On a walking robot's leg, a ballast clamp slides along a 28 mm aluminium tube to tune the swing, and the technician needs a scale to set it by. The clamp is two discs, 70 mm across, one each side of the tube with their flat faces 18 mm apart; rubber liners under them cover 100 degrees of the tube on either side. The discs' top edge, where the height is read, travels from 245 to 285 mm above the sole. The scale must stay readable from the front and let the clamp slide past it. It sees no load beyond handling, indoors, and one is needed a year.

The only free surface under the clamp is the 80 degrees between the liners. A strip of 60 degrees leaves 10 on each side, and its 14.5 mm of width lies inside the 18 mm between the discs, so the clamp slides past without touching.

I cut it from red PET film 0.5 mm thick, which bends round the tube and is glued on. The laser that cuts the outline also engraves the scale, so no printing is needed. Lines 0.15 wide and 5 long stand every 10 mm. They are 0.3 deep, which leaves 0.2 mm of film beneath.

The strip is 130 mm long. Glued with its lower end 225 above the sole, it covers the whole 40 mm of travel with lines to spare above and below. There are no figures on it; the technician counts lines.

The model, in build123d:

```python
"""Marker strip. The scale that the ballast is set by.

z runs up the tube's axis from the strip's lower end, which is 225 mm above the sole; +x is the robot's front.
"""

from math import cos, radians, sin
from build123d import *

TUBE_D = 28
MARKER_T = 0.5
MARKER_ARC = 60
MARKER_L = 130
TICK_STEP, TICK_L, TICK_W, TICK_DEPTH = 10, 5, 0.15, 0.3


def wrapped_section(inside_d, thickness, arc):
    """The section of a strip that lies round the leg's tube, centred on +x."""
    reach, half = inside_d, radians(arc / 2)
    with BuildSketch() as section:
        Circle(inside_d / 2 + thickness)
        Circle(inside_d / 2, mode=Mode.SUBTRACT)
        Polygon((0, 0), (reach * cos(half), -reach * sin(half)), (reach * cos(half), reach * sin(half)), align=None, mode=Mode.INTERSECT)
    return section.sketch


TICKS = range(TICK_STEP, MARKER_L, TICK_STEP)

with BuildPart() as strip:
    extrude(wrapped_section(TUBE_D, MARKER_T, MARKER_ARC), amount=MARKER_L)
    tick = wrapped_section(TUBE_D + 2 * (MARKER_T - TICK_DEPTH), 1, 360 * TICK_L / (3.14 * TUBE_D))
    extrude([Pos(Z=z) * tick.face() for z in TICKS], amount=TICK_W / 2, both=True, mode=Mode.SUBTRACT)

result = strip.part
```
